In a robot vacuum the suction blower hangs in soft mounts, so that its hum stays out of the housing. Between it and the air hood above, one part must seal the inlet and steady the blower's top.

Heights are from the top face of the blower's casing, on the blower's axis.

- Blower: 0.2 kg, 30,000 rpm. Its inlet neck is 34 mm in diameter and 3 mm high, with a 28 mm eye.
- Hood: a flat underside, at least 42 mm across, with a 28 mm inlet over the eye. Its mould draft tilts it by 0.55°: it is at 5.37 mm on the axis, and on a 38 mm circle at 5.19 mm in front and 5.55 mm at the rear.
- Suction of 6 kPa inside; no leak to the room around it.
- The airway should stay close to 28 mm.
- Fitted from above before the hood is screwed down.
- 200,000 a year.

One rubber ring can seal, steady and damp together. The hood's flat doesn't centre it; friction holds the blower's top where it was set. EPDM keeps its spring in warm air, and a ring without undercuts compression moulds easily.

The lower part is a sleeve of 33.8 mm bore, stretched over the 34 mm neck so that it stays in place while the hood comes down. It stands on the casing and is 38 mm across, inside the hood's flat.

Above the neck an inner lip reaches in to 28 mm. It lies between the neck's end and the hood, so no hard faces touch. Squeezed, it bulges a little into the airway.

Free height is 6.1 mm in a gap of 5.37 mm on the axis. The lip, 3.1 mm thick, is thus squeezed by 24% on average and 29% in front, the outer ring by 12% and 15%, and the rear edge by 0.55 mm, all at the most, as the soft mount below gives too. A ring of 5.7 mm would have only 0.15 mm left at the rear edge, which moulding tolerances can use up, and might leak there. That squeeze bears on the hood, so a soft grade is wanted; its hardness is to be tried, and with it whether the hood, which is screwed down only in front of the ring, lifts at the rear.

The part in OpenSCAD (millimetres):

```openscad
// Blower collar. The top face of the blower's casing is at z = 56; HOOD_Z begins at the hood's lowest edge, which is not over the ring.

$fn = 96;

BLOWER_Z = [29, 38, 56, 59];
HOOD_Z = [61, 79];

// A solid of revolution about z from points [r, z].
module turned(profile) {
    rotate_extrude()
        polygon(profile);
}

turned([
    [16.9, BLOWER_Z[2]],
    [19, BLOWER_Z[2]],
    [19, HOOD_Z[0] + 1.1],
    [14, HOOD_Z[0] + 1.1],
    [14, BLOWER_Z[3]],
    [16.9, BLOWER_Z[3]]
]);
```
